In a robot's hub motor the wound stator stands still on a fixed axle while the wheel turns round it. This part joins the two. Datum: the axle's shoulder, z outboard.

1. Axle seat 20 mm, from the shoulder at z = 0 to a circlip at z = 16. A 6 mm wide key, 14 long with round ends, stands 2.5 proud, centred at z = 8.
2. Stator bore 66 mm, stack from z = -3.5 to 21.5. Its outboard end must be located.
3. A 3 x 8 mm pin at z = 11, opposite the key, must stand 2 mm into a notch in the stator, to set its angle.
4. Two M3 spacers for a sensor board stand inboard from z = 6, at radius 24.5, 45 degrees to either side of the key.
5. The wheel's bearing boss, up to 46 mm across, turns outboard of z = 20.
6. Peak torque 15 N m, both ways.
7. 2,000 a year.

Stator and axle must run true to each other, or the motor's air gap varies. So the hub is turned from 6061 bar, with bore and stator seat cut in one chucking.

The seat is 66.04 mm, a 0.04 mm press in the stator. Behind a 1 mm lead-in it carries the stack from z = 7 outward, and a 69 mm lip at z = 21.5 stops it. The pin's hole is reamed 0.02 mm under size, so the pin stays put.

At 15 N m the key pushes with 15 / 0.010 = 1,500 N. On 8 mm of straight flank, 2.5 mm high, that is 75 MPa, which this alloy bears. The bore fills the 16 mm between shoulder and circlip.

A 10 mm web joins bore and rim, thick enough for the two M3 threads. Outboard of it the hub is a 58 mm cup, so the bearing boss can turn inside it; this keeps the motor short. On the inboard side only a 32 mm boss reaches the shoulder, which leaves the spacers' seats free.

The model, in CadQuery:

```python
"""Stator hub. Here z = 0 lies 8 mm outboard of the axle's shoulder, so the brief's heights are 8 more than these."""

import math
import cadquery as cq

FAR = 300
TIGHT = -0.02  # reamed holes for ISO 2338 pins, from the pin's size
STATOR_BORE = 66
STACK = (-11.5, 13.5)
SEAT_D = 20
SEAT_Z = -8
HUB_WEB = (-2, 8)
HUB_CUP_D = 58
KEY = (14, 6, 6)
KEY_RISE = 2.8
STATOR_SEAT_R = STATOR_BORE / 2 + 0.02  # a press fit
STATOR_PIN, STATOR_PIN_Z, STATOR_PIN_RISE = (3, 8), 3, 2  # it sets the stator's slots to the Hall board
HALL_SCREW_R = 24.5
HALL_SCREW_ANGLES = (45, 135)


def sin(angle):
    return math.sin(math.radians(angle))


def cos(angle):
    return math.cos(math.radians(angle))


def tan(angle):
    return math.tan(math.radians(angle))


def turned(*outline):
    """A solid of revolution about z, from its half section as (radius, z)."""
    return cq.Workplane("XZ").polyline(outline).close().revolve(360, (0, 0, 0), (0, 1, 0))


def reamed(across, depth):
    """A blind hole for a pin, from z = 0 down: reamed past the pin's end, with its lead-in and the drill's point."""
    r, floor = across / 2, depth + 1.5
    return turned((0, 0), (r + 0.3, 0), (r, -0.3), (r, -floor), (0, -floor - r / tan(59)))


def stator_hub_outline():
    """Its outside, from the boss's end to the lip that stops the stator."""
    r = STATOR_SEAT_R
    return [
        (15.5, SEAT_Z),
        (16, SEAT_Z + 0.5),
        (16, HUB_WEB[0]),
        (r - 0.5, HUB_WEB[0]),
        (r, HUB_WEB[0] + 1),
        (r, STACK[1]),
        (r + 1.5, STACK[1]),
        (r + 1.5, STACK[1] + 2),
    ]


bore, cup = SEAT_D / 2, HUB_CUP_D / 2
hub = turned(
    (bore + 0.5, SEAT_Z),
    *stator_hub_outline(),
    (cup, STACK[1] + 2),
    (cup, HUB_WEB[1]),
    (bore, HUB_WEB[1]),
    (bore, SEAT_Z + 0.5),
)

keyway = cq.Workplane("XY", origin=(0, 0, SEAT_Z)).box(
    KEY[1], bore + KEY_RISE, HUB_WEB[1] - SEAT_Z, centered=(True, False, False)
)
hall_screws = (
    cq.Workplane("XY")
    .pushPoints([(HALL_SCREW_R * cos(a), HALL_SCREW_R * sin(a)) for a in HALL_SCREW_ANGLES])
    .circle(3 / 2)
    .extrude(FAR / 2, both=True)
)
stator_pin = (
    reamed(STATOR_PIN[0] + TIGHT, STATOR_PIN[1] - STATOR_PIN_RISE)
    .rotate((0, 0, 0), (1, 0, 0), 90)
    .translate((0, -STATOR_SEAT_R, STATOR_PIN_Z))
)

result = hub.cut(keyway).cut(hall_screws).cut(stator_pin)
```
